Between samples, a sampler washes its needle in a small cup on the instrument's lid. Design that cup. The user should be able to lift it out for cleaning without touching the waste hose.

Heights are from the lid's top. A holder has a round pocket 22.4 mm across, its floor at 5.5 mm and its top at 26 mm; a 17 mm hole in the floor leads down to the drain. The drain, on the same axis, has a 5.2 mm socket down to -7.5 mm. An O-ring with a 4.5 mm bore sits in it at 2.25 mm.

The needle is 41 mm long below a 9 mm seal, and its whole length must get rinsed. It is 1.1 mm thick, and the only rinse water is what comes out of its own tip, 0.5 mL a stroke. It can reach down to -16 mm. The sampler's tower passes 88 mm above the lid. Waste runs off by gravity and contains mineral acid. 400 a year.

Acid rules out most metals and some plastics. HDPE stands it and turns easily, and at 400 a year a mould isn't worth while.

The cup is 22 mm outside, an easy fit in the 22.4 mm pocket, and 62 mm tall. Its bore is 17 mm wide and 53 mm deep, which takes a well for the needle, and the seal above it. Walls are 2.5 mm. The rim stands at 67.5 mm, well below the tower.

Below, a 5 mm spigot, 12 mm long, plugs into the drain. It passes the O-ring, which grips it by 0.5 mm on the diameter, and ends 1 mm above the socket's floor. Its tip is chamfered so that it doesn't cut the ring.

A 3 mm bore drains the cup through the spigot. The user just pulls the cup up; drain and hose stay in the lid.

The 17 mm bore alone wouldn't rinse the needle's outside: even with the drain shut, a stroke of 0.5 mL stands only 2.2 mm deep in it, and the needle is 41 mm long. So the cup has a well on its axis, 3 mm wide, 42 mm deep and closed at the foot. The needle stops with its seal 0.5 mm above the well and its tip 1.5 mm above the well's floor. Round the needle the well then holds 0.26 mL, so each stroke fills it up to the seal and spills over into the cup. The rim stands 7 mm above the well.

The well is an HDPE plug, 6 mm across and 52 mm long, pressed 6 mm into the cup's floor, in a seat bored to 5.85 mm. A seat only 3 mm deep would hold so tall a plug poorly against a brush, so the floor is 9 mm thick. For the waste the plug has a 3 mm hole, 7.2 mm deep, up its foot, and a 2 mm hole across that, just above the cup's floor; the pressed end stays a whole ring. The model below shows the plug in its seat, as one solid with the cup.

CAD program (CadQuery, mm):

```python
"""Rinse cup. Its spigot plugs into the drain in the lid, so that it lifts out and leaves the hose alone.
z = 0 is the cup's underside, which stands on the pocket's floor, 5.5 mm above the lid's top"""

import cadquery as cq

CUP_D = 22
CUP_H = 62
CUP_BORE = 17
CUP_FLOOR = 9
DRAIN_D = 5
DRAIN_BORE = 3
DRAIN_H = 12
WELL_D = 6
WELL_SEAT = 6  # how deep the well's plug is pressed into the floor; its seat is bored to 5.85
WELL_BORE = 3
WELL_DEPTH = 42
WELL_TOP = 55
WASTE_D = 2
WASTE_Z = CUP_FLOOR + 1.2  # keeps the plug's pressed end a whole ring

r = CUP_D / 2
cup = (
    cq.Workplane("XZ")
    .polyline([(0, -DRAIN_H), (DRAIN_D / 2 - 0.4, -DRAIN_H), (DRAIN_D / 2, 0.4 - DRAIN_H), (DRAIN_D / 2, 0), (r - 0.5, 0), (r, 0.5), (r, CUP_H - 0.5), (r - 0.5, CUP_H), (0, CUP_H)])
    .close()
    .revolve(360, (0, 0), (0, 1))
    .faces(">Z")
    .workplane(origin=(0, 0, 0))
    .hole(CUP_BORE, CUP_H - CUP_FLOOR)
)

# The well is a plug of its own, drawn in its seat as one solid with the cup
well = (
    cq.Workplane("XY", origin=(0, 0, CUP_FLOOR - WELL_SEAT))
    .circle(WELL_D / 2)
    .extrude(WELL_TOP - CUP_FLOOR + WELL_SEAT)
    .faces(">Z")
    .workplane(origin=(0, 0, 0))
    .hole(WELL_BORE, WELL_DEPTH)
)
cup = cup.union(well)

# The waste runs in across the plug's foot, and down through the spigot
cup = cup.faces("<Z").workplane(origin=(0, 0, 0)).hole(DRAIN_BORE, DRAIN_H + WASTE_Z)
waste = cq.Workplane("YZ", origin=(0, 0, WASTE_Z)).circle(WASTE_D / 2).extrude(WELL_D, both=True)
cup = cup.cut(waste)

result = cup
```
